- Hangs an equipment box on the end of a 3 mm shelf plate on a prosthesis. Each device has one in front and one behind, so 6 a year.
- Datum: the shelf's end face x = 0, its top face z = 0; the box is on the +x side, the shelf toward −x.
- The shelf has a hole for one M4 screw at x = −12, which comes from above and reaches z = −9.
- Under the shelf, a housing begins at x = −24.5.
- The box has a flat wall at x = 4, with M4 threads at z = 16 and z = −45. Its screws come from the shelf's side.
- The box reaches down to z = −100.
- Worst load: someone's hand pushes or pulls with 150 N, fore or aft, at the box's foot.
- Room across: the neighbouring lead guides begin 9 mm from the middle.

A hand on the box's foot makes this a lever, so strap and arm are one piece: a tee milled from solid 7075-T6. A bent sheet would have its bend at the most loaded place.

The strap is 17 mm wide, 4 mm thick and 90 mm high, and bears on the shelf's end. With 150 N at z = −100, the lower box screw takes 150 × 116 / 61 = 285 N. It acts 32 mm below the fillet under the arm, on a section of 45 mm³, which gives about 200 MPa.

The arm lies under the shelf, 24 mm long and 8 mm thick, and stops 0.5 mm short of the housing. Its one M4 thread sits in the middle, so the screw has a 12 mm lever whichever way the box is pushed. It then carries 150 × 97 / 12 = 1.2 kN, with 6 mm of thread. A 2 mm fillet eases the inner corner.

The model, in CadQuery:

```python
"""Box bracket. A tee: the arm (toward -x) lies under the top plate, and the strap bears on the plate's end and carries a box."""

import cadquery as cq

CLEAR = {2.5: 2.9, 3: 3.4, 4: 4.5, 5: 5.5, 6: 6.6}
PLATE_T = 3
STRAP_W, STRAP_T, STRAP_UP, STRAP_DOWN, STRAP_R = 17, 4, 25, 65, 3
ARM_L, ARM_T, ARM_BLEND = 24, 8, 2  # the bracket's arm under the top plate
ARM_SCREW = ARM_L / 2  # from the top plate's end
STRAP_SCREWS = (16, -45)  # above and below the top plate's upper face

strap = (
    cq.Workplane("YZ")
    .center(0, (STRAP_UP - STRAP_DOWN) / 2)
    .rect(STRAP_W, STRAP_UP + STRAP_DOWN)
    .extrude(STRAP_T)
    .edges("|X")
    .fillet(STRAP_R)
    .faces(">X")
    .workplane(origin=(0, 0, 0))
    .pushPoints([(0, z) for z in STRAP_SCREWS])
    .hole(CLEAR[4])
)
arm = cq.Workplane("XY", origin=(-ARM_L / 2, 0, -PLATE_T)).rect(ARM_L, STRAP_W).extrude(-ARM_T)

bracket = (
    strap.union(arm)
    .edges("|Y")
    .edges(cq.selectors.NearestToPointSelector((0, 0, -PLATE_T - ARM_T)))
    .fillet(ARM_BLEND)
    .copyWorkplane(cq.Workplane("XY", origin=(-ARM_SCREW, 0, -PLATE_T)))
    .hole(4, ARM_T)
)

result = bracket
```
